A charger's output unit needs 60,000 terminal studs a year, three per unit. Each sits in a nylon wall and is fitted from behind.

Take the wall's front face as datum. The wall is 5.5 mm deep at the terminal, in a boss 11 mm wide, and its seat will be moulded to suit your stud. In front lie, in order:
- a copper strap, up to 0.8 mm thick, with a slot 4.8 mm wide and 5.6 mm high;
- a No. 8-32 nut, 3.6 mm high;
- the customer's 1 mm ring lug;
- his own nut, 3.5 mm high.

Nothing may reach more than 14 mm forward. The fitter tightens to 2 N m with one spanner and cannot hold the back. A lead may be pulled with 50 N. Moist nylon creeps, so the strap's clamping must not depend on it. The air is damp.

At 2 N m the nut pulls about 2,400 N, too much for nylon to hold. So a 6.2 mm square neck, 3 mm long, ends level with the wall's front, wider than the strap's slot. The strap is clamped between nut and steel.

Behind it a 7 mm square head, 2.5 mm high, fills the rest of the wall. Both squares resist turning; together they press the nylon with at most 39 MPa, and one spanner is enough. Rounded corners suit the heading dies and the moulded seat.

The shank reaches 11.5 mm forward, with full thread to 10.7 mm; strap, lug and nuts need 8.9 mm. A 3.2 mm groove, 1.2 mm long, lets the thread run out and the nut reach the strap. There the pull gives 2,400 / 8.0 = 300 MPa. If the whole 2 N m twists the groove too, it adds a shear of 16 × 2,000 / (π × 3.2³) = 311 MPa. Together that is √(300² + 3 × 311²) = 616 MPa, against 640 MPa yield for class 8.8: it holds, with little to spare.

The squares are cold headed, the head trimmed and the thread rolled. Zinc plating resists damp.

The model, in build123d:

```python
"""Stud. Origin: under the head, 3 mm behind the wall's front; forward is -Z."""

from build123d import *

STUD_D = 4.17
STUD_L = 14.5
POINT_D, POINT_L = 2.8, 0.8
HEAD_AF, HEAD_H, HEAD_R = 7, 2.5, 0.6  # square head
NECK_AF, NECK_L, NECK_R = 6.2, 3, 0.5  # square neck, whose end backs the strap with steel
RELIEF_D, RELIEF_L = 3.2, 1.2  # groove at the thread's root diameter: the nut runs free up to the neck
THREAD_END = NECK_L + RELIEF_L

with BuildPart() as stud:
    with BuildSketch():
        RectangleRounded(HEAD_AF, HEAD_AF, HEAD_R)
    extrude(amount=HEAD_H)
    with BuildSketch():
        RectangleRounded(NECK_AF, NECK_AF, NECK_R)
    extrude(amount=-NECK_L)
    with BuildSketch(Plane.XZ):
        Polygon((0, 0), (0, -STUD_L), (POINT_D / 2, -STUD_L), (STUD_D / 2, POINT_L - STUD_L),
                (STUD_D / 2, -THREAD_END), (RELIEF_D / 2, -THREAD_END), (RELIEF_D / 2, 0), align=None)
    revolve()

result = stud.part
```
